This is the rear half of the handle of a hand-held pipette controller; the front half meets it on a plane through the long axis and is put on over the valve unit, without tools. Heights run from the handle's lower shoulder: a nose cone screws on below (36 x 3 mm thread, 9 mm long), a ring above the upper shoulder at 82 (42 x 2 mm, 6.5 mm long), and a 25 mm filter disc enters from below until its top lies at 3.5, its 4.5 mm spigot passing on upward into a rubber socket, whose 12 mm flange starts at 5.6. The valve unit inside has a 13.7 mm barrel on the axis with a locating groove from 19.1 to 20.7, a thumb presses it backward with up to 10 N at 66, the pipette pushes the filter up with 50 N, the outside is wiped with ethanol and may be 65 mm wide, and 50,000 are needed a year.

The half handle has to carry two threads, hold the valve unit and take the pipette's push. ABS, injection moulded with the parting on the axis plane, gives a 2 mm wall, and the half threads form in the cavity without unscrewing.

A floor at least 1.3 mm thick sits just above the filter, with a 6 mm opening for the spigot. Its half of the push is 25 N. A 1 mm cradle enters the barrel's groove and fixes its height; a second stands at 66, right behind the thumb's push.

Six tabs along the seams align the front half. Four hooks, two in each neck, hold it: a 0.4 mm catch on a 4.3 mm arm about 1 mm thick strains 1.5 × 1 × 0.4 / 4.3² = 3%. Inside the necks they are hidden, and cone and ring bind the joint round them. The lower pair leaves 27 mm clear, enough for the filter.

CAD program (CadQuery, mm):

```python
"""Rear shell."""

import math
import cadquery as cq

DRAFT, DRAFT_ANGLE = 0.01, 0.6  # bores, sleeves and ribs: mm a mm, and degrees
SLOPE = 0.05  # draft of the shells' shoulders
PLAY, RUN, ROOT_R = 0.1, 0.15, 0.4  # RUN: a side, where moulded pieces slide or nest
THREAD_DEPTH, THREAD_PLAY, FLANK = 0.85, 0.15, 0.58  # flanks of 30 degrees
MALE_TURNS = 2
CONE_H = 37.5
LIP_T = 1.8
NOSE_D, NOSE_PITCH, NOSE_L, NOSE_BORE, NOSE_START = 36, 3, 9, 30, 1.1  # right-hand thread
SHELL_H, WALL, SHOULDER_R = 82, 2, 3.7
WAIST = [(20.5, 0), (20.5, 18), (20.9, 35), (21.7, 48), (23.2, 61), (25.2, 71), (28.2, SHELL_H)]
NECK_D, NECK_PITCH, NECK_L, NECK_BORE, NECK_START = 42, 2, 6.5, 36.4, 1.7  # right-hand thread
DOME_Z = 66
CRADLE_T = 1
FLOOR_T = 1.3
FLOOR_BORE = 6
TABS, TAB_L, TAB_T, TAB_H = (0.12, 0.4, 0.68), 5, 1.2, 2  # places as shares of the waist
HOOK_W, HOOK_T, HOOK_H, HOOK_ROOT, BARB, BARB_Z = 4, 1, 6.3, 8, 0.5, 4.3  # each catches 0.4 deep, bent by 3%
HOOKS = [(NOSE_BORE, HOOK_W / 2 + 2 * PLAY - NOSE_L), (NECK_BORE, SHELL_H + NECK_L - HOOK_W / 2 - 2 * PLAY)]  # bore and height
VALVE_Z = 53
VALVE_WALL = 1.6
HEAD_T = 2
BEAD_SINK = 0.1
SEAT_Z = 18
SEAT_T = 2
BARREL_BORE = 10.5
RISER_Y = -9
RISER_D = 7.2
SPRING_L = 12
LID_T = 1.5
SPRING_RIB_H = 1.5
HEAD_Z = SEAT_Z + SEAT_T - BEAD_SINK
SPRING_Z = HEAD_Z + HEAD_T
BODY_FOOT = SPRING_Z + SPRING_L + SPRING_RIB_H
BARREL_R = BARREL_BORE / 2 + VALVE_WALL
CRADLE_Z = (LID_T + CRADLE_T / 2 + 2 * RUN - BODY_FOOT, DOME_Z - VALVE_Z)
ADAPTER_L = 36
ADAPTER_SQUEEZE = 0.8
FILTER_D = 25
FILTER_T = 4
ADAPTER_AT = LIP_T - ADAPTER_SQUEEZE
FILTER_AT = ADAPTER_AT + ADAPTER_L
FLOOR_Z = FILTER_AT + FILTER_T + FLOOR_T / 2 + DRAFT * FILTER_D / 2 - CONE_H


def thread_ridge(d, pitch, start, turns):
    """The ridge of a thread of major diameter d, rising from the height start at the rear."""
    crest = d / 2
    half, depth = (pitch / 2 - FLANK * (THREAD_DEPTH - THREAD_PLAY) - THREAD_PLAY) / 2, THREAD_DEPTH + 2 * PLAY
    helix = cq.Wire.makeHelix(pitch, pitch * turns, crest, center=cq.Vector(0, 0, start))
    return (
        cq.Workplane("XZ", origin=(crest, 0, start))
        .polyline([(0, -half), (0, half), (-depth, half + FLANK * depth), (-depth, -half - FLANK * depth)])
        .close()
        .sweep(helix, isFrenet=True)
        .rotate((0, 0, 0), (0, 0, 1), 90)
    )


def corner_fillet(edge, end, start, stop, radius):
    """The fillet from an edge's end (0 or 1) to the line from start to stop: its share of the edge, and its three points.

    Edge and line run counterclockwise round the profile; a hollow corner has a negative radius."""
    axis = cq.Vector(1, 0, 0)
    corner = edge.positionAt(end)
    line_normal = axis.cross(stop - start).normalized()
    near, far = end, 0.5
    for _ in range(40):
        share = (near + far) / 2
        point, edge_normal = edge.positionAt(share), axis.cross(edge.tangentAt(share))
        centre = point + edge_normal * radius
        if abs((centre - corner).dot(line_normal)) < abs(radius):
            near = share
        else:
            far = share
    middle = centre - (edge_normal + line_normal).normalized() * radius
    return share, (point, middle, centre - line_normal * radius)


def handle(inset=0):
    """The round, waisted handle with its two necks, or all that lies inset under its skin."""
    nose, neck = (r + (bore / 2 - r) * inset / WALL for r, bore in ((NOSE_D / 2 - THREAD_DEPTH, NOSE_BORE), (NECK_D / 2 - THREAD_DEPTH, NECK_BORE)))
    low = cq.Vector(0, nose, inset - SLOPE * (WAIST[0][0] - inset - nose))
    high = cq.Vector(0, neck, SHELL_H - inset + SLOPE * (WAIST[-1][0] - inset - neck))
    points = [cq.Vector(0, r - inset, min(max(z, inset), SHELL_H - inset)) for r, z in WAIST]
    waist = cq.Edge.makeSpline(points)
    nose_end, neck_end = cq.Vector(0, nose, -NOSE_L), cq.Vector(0, neck, SHELL_H + NECK_L)

    _, low_arc = corner_fillet(cq.Edge.makeLine(nose_end, low), 1, low, points[0], -ROOT_R)
    first, foot_arc = corner_fillet(waist, 0, low, points[0], 0.3 + inset / 3)
    last, shoulder_arc = corner_fillet(waist, 1, points[-1], high, SHOULDER_R - inset)
    _, high_arc = corner_fillet(cq.Edge.makeLine(high, neck_end), 0, points[-1], high, -ROOT_R)

    ends = [high_arc[0], neck_end, cq.Vector(0, 0, SHELL_H + NECK_L), cq.Vector(0, 0, -NOSE_L), nose_end, low_arc[0]]
    outline = cq.Wire.assembleEdges(
        [
            cq.Edge.makeThreePointArc(*low_arc),
            cq.Edge.makeLine(low_arc[2], foot_arc[2]),
            cq.Edge.makeThreePointArc(*reversed(foot_arc)),
            waist.trim(waist.paramAt(first), waist.paramAt(last)),
            cq.Edge.makeThreePointArc(*shoulder_arc),
            cq.Edge.makeLine(shoulder_arc[2], high_arc[2]),
            cq.Edge.makeThreePointArc(*reversed(high_arc)),
        ]
        + [cq.Edge.makeLine(a, b) for a, b in zip(ends, ends[1:])]
    )
    return cq.Workplane("YZ").add(outline).toPending().revolve(360, (0, 0, 0), (0, 1, 0))


def neck_threads():
    """Each shell carries one half of both"""
    return [thread_ridge(NOSE_D, NOSE_PITCH, NOSE_START - NOSE_L, MALE_TURNS), thread_ridge(NECK_D, NECK_PITCH, SHELL_H + NECK_START, MALE_TURNS)]


def tab_places():
    """Along the inner edge of both seams"""
    seams = [cq.Edge.makeSpline([cq.Vector(side * (r - WALL + 0.2), 0, z) for r, z in WAIST]) for side in (1, -1)]
    return [cq.Plane(seam.positionAt(share), seam.tangentAt(share), (0, -1, 0)) for seam in seams for share in TABS]


def hook_places():
    """At both seams, just inside the mouth of each neck, with y outward and z toward the front"""
    return [cq.Plane((side * (bore / 2 - ROOT_R), 0, z), (0, 0, -side), (0, -1, 0)) for bore, z in HOOKS for side in (1, -1)]


def hook(play=0):
    """A snap hook on a root that runs into the rear shell's neck; with play, its notch in the front shell's, open to the mouth"""
    half, lean = HOOK_W / 2 + 3 * play, DRAFT * (HOOK_ROOT + HOOK_H)
    back, catch, tip = -HOOK_T - PLAY - play, BARB_Z - 1.5 * play, HOOK_H + 2 * play
    sides = (
        cq.Workplane("XZ")
        .polyline([(-half - lean, -HOOK_ROOT), (half + lean, -HOOK_ROOT), (half, tip), (-half, tip)])
        .close()
        .extrude(WALL, both=True)
    )
    return (
        cq.Workplane("YZ")
        .polyline([(back, -HOOK_ROOT), (WALL - BARB, 0), (play + ROOT_R, 0), (play + PLAY / 2, ROOT_R), (play, catch), (BARB + play, catch),
                   (BARB + play, BARB_Z + 0.3), (play - 0.3, tip), (back + lean, tip)])
        .close()
        .extrude(HOOK_W, both=True)
        .intersect(sides)
    )


def drafted_block(place, width, height, length, taper):
    """A block on a rectangle, its sides leaning inward by taper degrees"""
    shrink = 2 * abs(length) * math.tan(math.radians(taper))
    return (
        cq.Workplane(place)
        .rect(width, height)
        .workplane(offset=length)
        .rect(width - shrink, height - shrink)
        .loft()
    )


def bulkhead(side, z, thickness, bore):
    """A wall across the rear (1) or front (-1) shell, notched round the axis"""
    place = cq.Plane((0, 0, z), (1, 0, 0), (0, side, 0))
    return (
        drafted_block(place, 2 * WAIST[-1][0], thickness, WAIST[-1][0], -DRAFT_ANGLE)
        .intersect(handle(WALL / 2))
        .cut(cq.Workplane("XY").circle(bore / 2).extrude(SHELL_H, both=True))
    )


def bulkheads(side, cradles):
    """The floor takes the pipette's push through the filter and traps the socket; the cradles hold the valve body"""
    walls = cq.Workplane("XY")
    for z in cradles:
        walls = walls.add(bulkhead(side, VALVE_Z + z, CRADLE_T, 2 * (BARREL_R + RUN)))
    riser = (
        cq.Workplane("XY", origin=(0, RISER_Y / 2, 0))
        .slot2D(abs(RISER_Y) + RISER_D + 2 * RUN, RISER_D + 2 * RUN, 90)
        .extrude(SHELL_H)
    )
    return walls.combine().cut(riser).union(bulkhead(side, FLOOR_Z, FLOOR_T, FLOOR_BORE))


shell = handle().cut(handle(WALL))
for thread in neck_threads():
    shell = shell.union(thread)
shell = shell.intersect(cq.Workplane("XY").box(4 * SHELL_H, 4 * SHELL_H, 4 * SHELL_H, centered=(True, False, True)))
shell = shell.union(bulkheads(1, CRADLE_Z))
for length, taper in ((TAB_H, 3), (-TAB_L, -DRAFT_ANGLE)):  # each tab, and its root on the wall
    for place in tab_places():
        shell = shell.union(drafted_block(place, TAB_L, TAB_T, length, taper))
for place in hook_places():
    shell = shell.union(cq.Workplane(obj=hook().val().moved(cq.Location(place))))

result = shell
```
